- Holds the hollow input shaft of a robot's wrist in two bearings, and lines the wrist up with the forearm.
- Datum: the wrist housing's back face, where the forearm bolts on. "In" is into the wrist.
- Wrist housing: 66 mm bore; its back face can be tapped round the bore.
- Forearm: 94 mm bore, on the same axis.
- Hollow shaft: 30 mm journals for two thin ball bearings 30 x 42 x 7, with a 33 mm collar between bevel and front bearing. The bevel gear's back is 92 mm in.
- Shaft seal, 30 x 42 x 7, keeps the wrist's oil out of the forearm.
- A turning tube begins 14 mm behind the datum.
- Bevel tooth force: about 0.2 kN. Speed: up to 4,300 rpm. The joint's own bolts carry the arm's loads.
- 60 required yearly.

Two bearings, a seal and two centring fits must share one axis, so all are on one piece. It is turned from C45 bar, and the seats are ground.

The sleeve reaches 90 mm into the wrist, 2 mm short of the bevel. This puts the front bearing close behind the tooth force, with the bearings 85 mm apart. Both seats are 41.99 mm, a light press. The 39 mm bore between them leaves a 1.5 mm shoulder for each outer ring. The rear seat runs on to hold the seal.

Only the last 23 mm of the body, 65.96 mm across, fits the 66 mm bore. The rest is 65 mm and slides in freely.

A 6 mm flange, 93.96 mm across, stops on the housing's back face and enters the forearm's bore, so the same piece centres both. Four M4 screws on a 77 mm circle hold it. It ends 10 mm behind the face, 4 mm clear of the turning tube. Flange sealant on that face stops the oil that creeps out along the 66 mm fit.

CAD program (CadQuery, mm):

```python
"""Input sleeve.

z runs along its axis, out of the wrist, from the point where the bevels' axes meet. The datum, the wrist housing's back face, is at z = 130.
"""

import cadquery as cq

FOREARM_L = 1270
LEAD = 0.5  # lead-in chamfer
TIGHT = 0.02
PLAY = 0.04
CLEARANCE = {3: 3.4, 4: 4.5, 5: 5.5, 6: 6.6, 8: 9, 10: 11, 12: 13.5, 16: 18, 20: 24}


def ring_grip(d):
    return 0.01 if d < 60 else TIGHT


class Bearing:
    """Both rings are pressed lightly: on a journal k5, into a seat N6. This takes up the normal clearance, so those on the fast shafts are C3."""

    def __init__(self, bore, outside, width):
        self.bore = bore
        self.outside = outside
        self.width = width

    @property
    def seat(self):
        return self.outside - ring_grip(self.outside)


TUBE_END = 990
TUBE_PILOT = 94
WRIST_BACK = TUBE_END - FOREARM_L
APEX_X = -150  # where the drive shafts' bevels meet the cross shafts
HUB_NOSE = 40
HUB_D = 66
SLEEVE_END = 140
BEND_STUB_SEAL = (30, 42, 7)
B6806 = Bearing(30, 42, 7)

SCREW_SIZE = 4
SCREW_GRIP = 6
SCREW_COUNT = 4
SCREW_CIRCLE = 77

SLEEVE_SEAT = APEX_X - WRIST_BACK
SLEEVE_BEARING = SLEEVE_END - BEND_STUB_SEAL[2] - 1 - B6806.width

# corners (diameter, z) of half the section
INPUT_SLEEVE = [
    (B6806.seat, HUB_NOSE),
    (HUB_D - 1, HUB_NOSE),
    (HUB_D - 1, 105),
    (HUB_D - PLAY, 107),
    (HUB_D - PLAY, SLEEVE_SEAT),
    (TUBE_PILOT - PLAY, SLEEVE_SEAT),
    (TUBE_PILOT - PLAY, SLEEVE_SEAT + SCREW_GRIP),
    (56, SLEEVE_SEAT + SCREW_GRIP),
    (56, SLEEVE_END),
    (B6806.seat, SLEEVE_END),
    (B6806.seat, SLEEVE_BEARING),
    (39, SLEEVE_BEARING),
    (39, HUB_NOSE + B6806.width),
    (B6806.seat, HUB_NOSE + B6806.width),
]

sleeve = (
    cq.Workplane("XZ")
    .polyline([(d / 2, z) for d, z in INPUT_SLEEVE])
    .close()
    .revolve(360, (0, 0, 0), (0, 1, 0))
)

# lead-ins at both ends and on the flange's pilot
sleeve = sleeve.faces("<Z or >Z").edges().chamfer(LEAD)
sleeve = sleeve.edges(cq.selectors.RadiusNthSelector(-1)).edges(">Z").chamfer(LEAD)

# clearance holes through the flange
screw_holes = (
    cq.Workplane("XY", origin=(0, 0, SLEEVE_SEAT))
    .polarArray(SCREW_CIRCLE / 2, 180 / SCREW_COUNT, 360, SCREW_COUNT)
    .circle(CLEARANCE[SCREW_SIZE] / 2)
    .extrude(SCREW_GRIP)
)

result = sleeve.cut(screw_holes)
```
